- Job: grip a rubber-sheathed cable in a plug's gland and hold it against a 120 N pull.
- Cable: 17.5 to 34 mm; it must slide in freely with the gland open.
- Datum: the face that rests on the thrust ring; distances toward the cable's free end.
- Thrust ring: spigot 52.6 mm across, 2.5 mm long, inside the part.
- Handle's tail: 56 mm bore up to 14 mm, with six keyways 4.5 mm wide out to 59 mm diameter. The part must not turn with the nut.
- Nut: an inner cone from 64 mm, at 27 mm when loose, to 35.5 mm, 17 mm further on. It advances up to 14 mm, of which up to 2 mm goes into squeezing a seal.
- It must spring open when the nut is undone.
- 30,000 a year.

Each side has to close by 8.5 mm and open again, so the part is twelve sprung fingers in unfilled PA6, injection moulded and then conditioned for toughness.

Only the roots bend: 1.2 mm thick and 10 mm long. Turning by about 0.33 rad strains a flat strip of that size by 2%; the fingers' curve raises it to an estimated 2.6%. Beyond the root a deep jaw stiffens each finger and carries the cone's force straight to the sheath.

The jaws are 3 mm wide at most. Twelve of them still fit round a 15 mm circle, where the pitch is 3.9 mm. Open, they pass 34.5 mm, with a 30° lead-in for the cable.

Three teeth in 0.4 mm steps bite against the pull, and leave the mould's core without an undercut. Six keys on the 3 mm base, 3.5 mm wide, stop it turning.

The part in CadQuery (millimetres):

```python
"""Collet. Fingers that flex at their roots only: from there each is a deep toothed jaw, which the nut's cone presses straight onto the sheath."""

from math import radians, tan
import cadquery as cq

DRAFT = 0.6
WALL = 3
PLAY = 0.3
SHROUD_L = 67
O_RING_GAP = 2
TAIL_AT = 133.5
GLAND_THREAD_R = 32
TAIL_BORE_R = 28
NUT_CONE_AT, NUT_CONE_L, NUT_HOLE_R = 34, 17, 17.75
THRUST_ENTRY = 1
THRUST_STROKE = 2
THRUST_FLANGE_T = 2
FINGERS, FINGER_T, FINGER_GAP, COLLET_BASE, FLEX_L = 12, 1.2, (5, 6.5), 3, 10
COLLET_L, JAW_W, JAW_LEAD_IN = 40, (2.4, 3), 30
CLAW_R, CLAW_AT, TEETH, TOOTH_PITCH, TOOTH_H = 17.25, 36, 3, 2, 0.4  # open, the jaws pass 34.5; they close to 15
COLLET_KEYS, COLLET_KEY_R, COLLET_KEY_W = 6, 29, 3.5  # keep the nut from turning the collet
FLOOR_BACK = SHROUD_L + WALL
HANDLE_AT = FLOOR_BACK + O_RING_GAP
NUT_AT = HANDLE_AT + TAIL_AT
THRUST_AT = NUT_AT + WALL - THRUST_ENTRY
COLLET_AT = THRUST_AT + THRUST_ENTRY + THRUST_STROKE + THRUST_FLANGE_T
COLLET_R = TAIL_BORE_R - PLAY
KNUCKLE_R = COLLET_R - 0.4
CONE_SLOPE = NUT_CONE_L / (GLAND_THREAD_R - NUT_HOLE_R)
FINGER_L = NUT_AT + NUT_CONE_AT + (GLAND_THREAD_R - KNUCKLE_R) * CONE_SLOPE - COLLET_AT
FINGER_END = FINGER_L + FINGER_T / 2 * CONE_SLOPE


def jaw_back():
    """The corners of a jaw from its last tooth over the lead-in to the finger's tip."""
    mouth_r = CLAW_R + (COLLET_L - CLAW_AT) * tan(radians(JAW_LEAD_IN))
    return [(CLAW_R, CLAW_AT), (mouth_r, COLLET_L), (mouth_r + 1, COLLET_L), (KNUCKLE_R - FINGER_T / 2, FINGER_L - 0.5)]


root, tip = (width / 2 for width in FINGER_GAP)
thin, thick = (width / 2 for width in JAW_W)
jaw_at, wall_r = COLLET_BASE + FLEX_L, KNUCKLE_R - FINGER_T / 2
teeth = [(CLAW_R + step * TOOTH_H, CLAW_AT - n * TOOTH_PITCH) for n in reversed(range(TEETH)) for step in (n + 1, n)]

gap = (
    cq.Workplane("YZ")
    .polyline([(-root, COLLET_BASE), (root, COLLET_BASE), (tip, COLLET_L), (-tip, COLLET_L)])
    .close()
    .extrude(TAIL_BORE_R)
    .edges("|X")
    .edges("<Z")
    .fillet(1)
)

jaw_sides = (
    cq.Workplane("YZ")
    .polyline([(-thin, jaw_at), (thin, jaw_at), (thick, COLLET_L), (-thick, COLLET_L)])
    .close()
    .extrude(TAIL_BORE_R)
)
jaw = (
    cq.Workplane("XZ")
    .polyline([(wall_r, jaw_at), *teeth[:-1], *jaw_back()])
    .close()
    .revolve(360, (0, 0), (0, 1))
    .intersect(jaw_sides)
)

keys = (
    cq.Workplane("XY")
    .polarArray(wall_r, 0, 360, COLLET_KEYS)
    .rect(COLLET_KEY_R - wall_r, COLLET_KEY_W, centered=(False, True))
    .extrude(COLLET_BASE, taper=DRAFT)
)

collet = (
    cq.Workplane("XZ")
    .polyline([
        (COLLET_R - FINGER_T, 0),
        (COLLET_R, 0),
        (KNUCKLE_R, FINGER_L),
        (wall_r, FINGER_END),
        (KNUCKLE_R - FINGER_T, FINGER_END),
    ])
    .close()
    .revolve(360, (0, 0), (0, 1))
    .edges(cq.selectors.RadiusNthSelector(-2))  # the knuckle
    .fillet(1.5)
    .union(keys)
)
for n in range(FINGERS):
    collet = collet.cut(gap.rotate((0, 0, 0), (0, 0, 1), n * 360 / FINGERS))
for n in range(FINGERS):
    collet = collet.union(jaw.rotate((0, 0, 0), (0, 0, 1), (n + 0.5) * 360 / FINGERS))

result = collet
```
